We need the short uprights that tie a rover's arm rails to its cross tubes. Take the rail's top face as level 0. The cross tube's underside is at 31 mm and runs at right angles to the rail. Both are 25 mm square tubes in 6061-T6 with 3 mm walls, centred over each other.

The arm stands on the rails, beyond the front cross tube. When it reaches out sideways with its load, one upright sees up to 1.7 kN, in push or in pull. The joint is never taken apart. It lives outdoors in dust. Four go in each rover, eight a year.

The post only has to fill a 31 mm gap and pass 1.7 kN both ways, in a joint that stays closed for good. So I weld it, and use the same 25 × 25 × 3 tube in 6061-T6 as its neighbours. Its section is 25² − 19² = 264 mm², which gives 1,700 / 264 = 6.4 MPa. That is little even for aluminium softened by the weld.

The equal outline matters more than the strength. The post covers the whole crossing, and two of its walls stand straight over the side walls of each tube, so the load doesn't dent a flat face.

It is sawn square to 31 mm. Once both ends are welded the inside would be shut, so a 3 mm hole in one wall, 12.5 mm from an end, lets the hot air out.

The model, in OpenSCAD:

```openscad
// Frame post. It is drawn lying along x: x = 0 is the rail's top face, and x points up. CROSS_TOP and RAIL_TOP are heights above the ground.

$fn = 96;

TUBE = 25;
TUBE_WALL = 3;
CROSS_TOP = 360;
RAIL_TOP = 304;
eps = 0.01;

// The square tube, along x from start to end.
module square_tube(start, end) {
    translate([start, 0, 0])
        rotate([90, 0, 90])
            linear_extrude(end - start)
                difference() {
                    square(TUBE, center = true);
                    square(TUBE - 2 * TUBE_WALL, center = true);
                }
}

module frame_post() {
    difference() {
        square_tube(0, CROSS_TOP - TUBE - RAIL_TOP);
        // vents the weld
        translate([TUBE / 2, 0, TUBE / 2 - TUBE_WALL - eps])
            cylinder(d = 3, h = TUBE_WALL + 2 * eps);
    }
}

frame_post();
```
